A cam in an indexing drive needs a shaft. Positions are from the cam's middle, positive toward the drive.
- Cam: bore 25, hub from -22 to +22, key 8 x 7 x 32. It is clamped endways by an M25 x 1.5 slotted lock nut, 7 thick, on the negative side. Thread locker secures the nut, so there is no tab washer.
- Two taper roller bearings, 20 bore and 15.25 wide, start at +32 and -32. A 2 mm ring, 20 x 28, may back one of them.
- Lip seals for 20 mm run at 50 to 57 on both sides.
- The worm box's hollow shaft, 18 bore with a 6 x 6 x 32 key, runs from +86.5 to about +165.
- A switch disc with a 16 mm bore occupies -79 to -99.
- The shaft carries 33 N m at 60 rpm, and 2,100 N endways in either direction.

Everything slides on from an end, so the diameters fall outward from one 30 mm collar. The collar runs from 22 to 32 mm; the cam's hub stops against one side and a bearing cone against the other. On the nut's side the thread ends at 30 mm, and the 2 mm ring gives that cone its shoulder.

An undercut of 22.7 mm lies just inside the hub's end, so the nut can close fully on the cam. The bearing journals are 20.02 mm for a press fit. The seal lands outside them are 19.9 mm, and the cones pass over them without scoring.

Torsion at the 18 mm end is 16 × 33,000/(π × 18³) = 29 MPa, before the keyway's effect. Tempered 42CrMo4 bar carries that easily and lets me induction harden the seal lands. It is turned on centres, the keyways are milled and the seats ground.

The model, in build123d:

```python
"""Input shaft."""

from build123d import *

EDGE = 0.5  # chamfer on turned edges
PUSH = 0.01
TIGHT = 0.02
LEAD_IN, LEAD_DROP = 2, 0.85  # taper at the outer end of a seal land: length, and drop in radius from 10
TAPER_BORE = 20
CAM_KEY, DRIVE_KEY = (8, 7, 32, 4), (6, 6, 32, 3.5)  # DIN 6885 A: width, height, length, depth in the shaft
BACKING = (TAPER_BORE, 28, 2)
CAM_BORE = 25
CAM_HUB = 44
SEAT_D, SHAFT_COLLAR, CONE_X, UNDERCUT_D, UNDERCUT_W = CAM_BORE - PUSH, 30, 32, 22.7, 3
JOURNAL_D, JOURNAL_END, THREAD_END = TAPER_BORE + TIGHT, 47, CONE_X - BACKING[2]
LAND_D, LAND_END, STUB_D, STUB_END = 19.9, 76, 16, -119  # the cones pass clear over the seal lands, 20 h11
DRIVE_D, DRIVE_END = 18, 166  # keyed shaft 18
DRIVE_KEY_AT = 125


def turned(*half_section):
    """A solid of revolution about z, from (radius, z) corners."""
    with BuildPart() as body:
        with BuildSketch(Plane.XZ):
            with BuildLine():
                Polyline(*half_section, close=True)
            make_face()
        revolve(axis=Axis.Z)
    return body.part


def shaft_end(d, end):
    """Corners from one end of the input shaft to the back of its bearing cone."""
    land, journal = LAND_D / 2, JOURNAL_D / 2
    return [(0, end), (d / 2 - EDGE, end), (d / 2, end - EDGE), (d / 2, LAND_END), (TAPER_BORE / 2 - LEAD_DROP, LAND_END), (land, LAND_END - LEAD_IN),
            (land, JOURNAL_END), (journal, JOURNAL_END), (journal, CONE_X)]


collar, seat, neck, thread, hub = (d / 2 for d in (SHAFT_COLLAR, SEAT_D, UNDERCUT_D, CAM_BORE, CAM_HUB))
with BuildPart() as shaft:
    add(turned(*shaft_end(DRIVE_D, DRIVE_END), (collar, CONE_X), (collar, hub), (seat, hub), (seat, UNDERCUT_W - hub), (neck, UNDERCUT_W - hub), (neck, -hub),
               (thread, -hub), (thread, 1 - THREAD_END), (thread - 1, -THREAD_END), (JOURNAL_D / 2, -THREAD_END),
               *[(r, -z) for r, z in reversed(shaft_end(STUB_D, -STUB_END))]))
    for (width, _, length, depth), d, at in ((CAM_KEY, CAM_BORE, 0), (DRIVE_KEY, DRIVE_D, DRIVE_KEY_AT)):
        with BuildSketch(Plane.YZ.offset(d / 2 - depth)):
            with Locations((0, at)):
                SlotOverall(length, width - TIGHT, rotation=90)
        extrude(amount=width, mode=Mode.SUBTRACT)

result = shaft.part
```
